Flat lithium packs have to stay put in a robot that works on vertical glass and may be knocked. One pack measures 96 x 48 mm and weighs 135 g; the other measures 64 x 48 mm and weighs 78 g. Each lies on a flat plastic bed; only the larger pack overhangs its bed, by 0.5 mm toward both ends of one long side. The larger one has 1.7 mm between its 12.1 mm thickness and the housing, of which 1.2 mm must stay free for swelling. One and the same piece should fix either pack; with two packs in each robot that makes 40,000 a year.

Double-sided foam tape grips a soft pouch without clamping it and evens out small steps in the bed. The swelling room leaves 0.5 mm for it, so that is its thickness.

The smaller pack sets the outline. At 60 x 40 mm the piece stays 2 mm inside that pack's ends and 4 mm inside its sides, so no sticky edge shows, and the larger pack can use it too. The area is about 2400 mm². Even a knock of 100 g on the 135 g pack loads it with only 132 N, or 0.055 N/mm². The corners are rounded by 3 mm, which keeps them from lifting, and a simple steel-rule die cuts the shape from the roll.

The part in build123d (millimetres):

```python
"""Battery foam."""

import functools
from build123d import *

DRAFT = 0.6
FOAM = (60, 40, 0.5)


def rect(x0, x1, y0, y1, r=0):
    with BuildSketch() as sketch:
        with Locations(((x0 + x1) / 2, (y0 + y1) / 2)):
            RectangleRounded(abs(x1 - x0), abs(y1 - y0), r) if r else Rectangle(abs(x1 - x0), abs(y1 - y0))
    return sketch.faces()


def centred(x, y, length, width, r=0):
    return rect(x - length / 2, x + length / 2, y - width / 2, y + width / 2, r)


def pad(faces, z0, z1, draft=DRAFT, mode=Mode.ADD):
    """Extrudes outlines from z0 to z1; they narrow on the way by the draft."""
    facing = [face if face.normal_at().Z > 0 else -face for face in faces]
    prisms = [extrude(face, abs(z1 - z0), taper=draft, mode=Mode.PRIVATE) for face in facing]
    prisms = [Pos(0, 0, z0) * (prism if z1 > z0 else prism.mirror(Plane.XY)) for prism in prisms]
    return prisms[0] if mode == Mode.PRIVATE else add(prisms, mode=mode)


@functools.cache
def make_battery_foam():
    with BuildPart() as foam:
        pad(centred(0, 0, *FOAM[:2], 3), 0, FOAM[2], 0)
    return foam.part


result = make_battery_foam()
```
